- Pivot on which one folding propeller blade turns, and which holds it against centrifugal pull: 3.5 kN at full speed, square to the pivot.
- Heights start at the hub plate's underside.
- Hub plate: aluminium, z = 0 to 8, with a 10 mm hole and a recess below it, 14 mm across and 2 mm deep.
- Blade: metal eye with a 10.1 mm bore, z = 10 to 18, with friction washers above and below. It swings by 92° to either side.
- Hub cap: aluminium, with a 10.1 mm seat from z = 21.6 to 24.6. An M6 × 12 screw whose head bears at z = 26.6 must hold the cap down.
- The cap comes off in the field when a blade is changed; the pivot stays.
- Rain, pesticide. 1,200 a year.

A pivot fixed only in the plate would bend like a cantilever. This one is held at both ends: pressed into the plate at 10.04 mm, and seated 3 mm deep in the cap at 9.98 mm, so that the cap lifts off by hand.

Taken at the middles of the two seats, the pull splits into about 1,760 N at the plate and 1,740 N at the cap, which gives 30 and 35 MPa of shear. Bending between them reaches 12.3 N·m, or 144 MPa in the hollow section. Stainless 303 bears both, doesn't rust where the blade turns, and cuts well at 1,200 a year.

The screw goes into the bush itself. Its M6 thread takes the upper 13 mm and the screw fills 10 of them; a 5 mm bore runs on through the rest. The screw only holds the cap, and carries none of the blade's pull.

A head 13 mm across and 2 mm thick lies flush in the plate's recess, and keeps the screw from drawing the bush upward.

The model, in build123d:

```python
"""Blade bush."""

from functools import cache
from build123d import *

HUB_T = 8
WASHER_T = 2
ROOT_T = 8
BUSH_D = 10
BUSH_HEAD = (13, 2)
BUSH_SEAT = 3
CUSHION_GAP = 1.6
HUB_GAP = ROOT_T + 2 * WASHER_T + CUSHION_GAP
BUSH_TOP, BUSH_TAP = HUB_T + HUB_GAP + BUSH_SEAT, 13
BLADE_BUSH = [(2.5, 0), (BUSH_HEAD[0] / 2, 0), (BUSH_HEAD[0] / 2, BUSH_HEAD[1]), (BUSH_D / 2 + 0.02, BUSH_HEAD[1]), (BUSH_D / 2 + 0.02, HUB_T), (BUSH_D / 2 - 0.01, HUB_T + 0.5),
              (BUSH_D / 2 - 0.01, BUSH_TOP - 0.4), (BUSH_D / 2 - 0.4, BUSH_TOP), (3, BUSH_TOP), (3, BUSH_TOP - BUSH_TAP), (2.5, BUSH_TOP - BUSH_TAP)]


def polygon(points, plane=Plane.XY, radius=0):
    with BuildSketch(plane) as sketch:
        with BuildLine():
            Polyline(*points, close=True)
        make_face()
        if radius:
            fillet(sketch.vertices(), radius)
    face = sketch.sketch.face()
    return face if face.normal_at().dot(plane.z_dir) > 0 else -face


def section(points):
    return polygon(points, Plane.XZ)


def turned(points):
    with BuildPart() as piece:
        revolve(section(points), Axis.Z)
    return piece.part


@cache
def make_blade_bush():
    """Takes the blade's pull in double shear; the screw in it only holds the cap down."""
    return turned(BLADE_BUSH)


result = make_blade_bush()
```
